Closes the neck of a 10 litre paint can on a marking robot and brings the paint lines through. Heights from the neck's rim.

- The neck's bore is 44 mm; its rim is 55 mm across.
- A loose screw ring presses this part down. The underside of the ring's lip is at 3 mm, its top at 8 mm, and its opening is 44.5 mm. The ring turns; this part must not.
- Suction: a 10 mm tube held in an M16 x 1.5 cable gland, 19 mm across flats, thread 8 mm long.
- Return: a G1/4 push-in fitting, 16 mm across flats, thread 7 mm long.
- Both fittings go in from above and must clear each other.
- Paint leaves at up to 2 l/min, and the can must not be sucked flat.
- Wetted by water-based paint; stands in the sun.

Each fitting needs real thread depth and has to seat above the ring. So it is a stepped plug 13 mm thick, turned from UV-stabilised acetal bar, then drilled and tapped.

The lower step, 43.4 mm, centres it in the neck. A 49 mm flange, 3 mm thick, lies on the rim under the ring's lip. The 44 mm boss above runs up through the ring with 0.25 mm of play and ends 1 mm proud, so the fittings seat on this part and not on the ring.

The two ports stand 11 mm either side of the centre. Corner to corner, the hexagons need about 20 mm of the 22 mm between them, and 7 mm of plastic stays between the threads. A 2 mm vent lets air in. At 2 l/min the air passes it at about 11 m/s, which costs about 1 mbar.

The part in CadQuery (millimetres):

```python
"""Cap insert."""

import cadquery as cq

G14_D = 13.16
POWER_GLAND = 16
NECK_BORE = 44
CAP_BORE = 44.5
INSERT_FLANGE, INSERT_T, INSERT_LOW, INSERT_TOP, CAP_PORT = 49, 3, -4, 9, 11

CAP_HOLES = {"lance": ((-CAP_PORT, 0), POWER_GLAND), "return": ((CAP_PORT, 0), G14_D), "vent": ((0, CAP_PORT), 2)}

body = (
    cq.Workplane("XY")
    .circle((NECK_BORE - 0.6) / 2)
    .extrude(INSERT_LOW)
    .faces("<Z")
    .edges()
    .chamfer(1)
    .faces(">Z")
    .workplane(origin=(0, 0, 0))
    .circle(INSERT_FLANGE / 2)
    .extrude(INSERT_T)
    .faces(">Z")
    .workplane(origin=(0, 0, 0))
    .circle((CAP_BORE - 0.5) / 2)
    .extrude(INSERT_TOP - INSERT_T)
    .faces(">Z")
    .edges()
    .chamfer(0.5)
)

for spot, d in CAP_HOLES.values():
    body = body.faces(">Z").workplane(origin=(0, 0, 0)).pushPoints([spot]).hole(d)

result = body
```
